Two windows in the slanting front faces of a robot's column need panes that keep rain and fingers out but let people see that something is at work inside. Each pane drops from outside into a recess 29.6 mm wide and 64.6 high, with 5.3 corner radii. The recess is 3 deep below its raised frame, and behind it is an opening 25 x 60. Slots 6 wide cross the column's face at 53 degrees to the horizontal, 27 apart in height, and the pane should carry that pattern on. The two faces mirror each other. Sun and wiping are the only loads, and we use 100 panes a year.

Smoked acrylic shows movement and light inside without showing every wire, and it stands sunlight. The laser cuts and engraves it in one go from 2 mm sheet.

At 29 x 64, with 5 mm corners, it has 0.3 play all round and rests on a ledge 2 mm wide, enough for a line of adhesive. Its front lies 1 mm below the frame, so a cloth or a passing branch meets the frame first.

Two lines, 0.3 wide and 0.3 deep, run at 53 degrees and lie 26 apart in height, close to the slots' 27. They stop short of the edges, so no crack starts there.

One pattern serves both windows. Fitted with the engraving outward on both, its lines follow the slots on one face and cross them on the other; turned over, the pane follows them there too.

The part in OpenSCAD (millimetres):

```openscad
// Pane. Smoked acrylic, with the chevrons carried on across it as engraved lines.

$fn = 96;
eps = 0.01;

SLOT_ANGLE = 53;
PANE_SIZE = [29, 64];
PANE_R = 5;
PANE_T = 2;
LINE_W = 0.3;
LINE_DEPTH = 0.3;

PANE_LINES = [for (z = [-13, 13])
    [[-12, z - 12 * tan(SLOT_ANGLE)], [12, z + 12 * tan(SLOT_ANGLE)]]];

module rounded_rectangle(size, r) {
    offset(r = r)
        square([size[0] - 2 * r, size[1] - 2 * r], center = true);
}

module slot(a, b, width) {
    hull()
        for (p = [a, b])
            translate(p) circle(d = width);
}

module pane() {
    difference() {
        linear_extrude(height = PANE_T)
            rounded_rectangle(PANE_SIZE, PANE_R);
        translate([0, 0, PANE_T - LINE_DEPTH])
            linear_extrude(height = LINE_DEPTH + eps)
                for (line = PANE_LINES)
                    slot(line[0], line[1], LINE_W);
    }
}

pane();
```
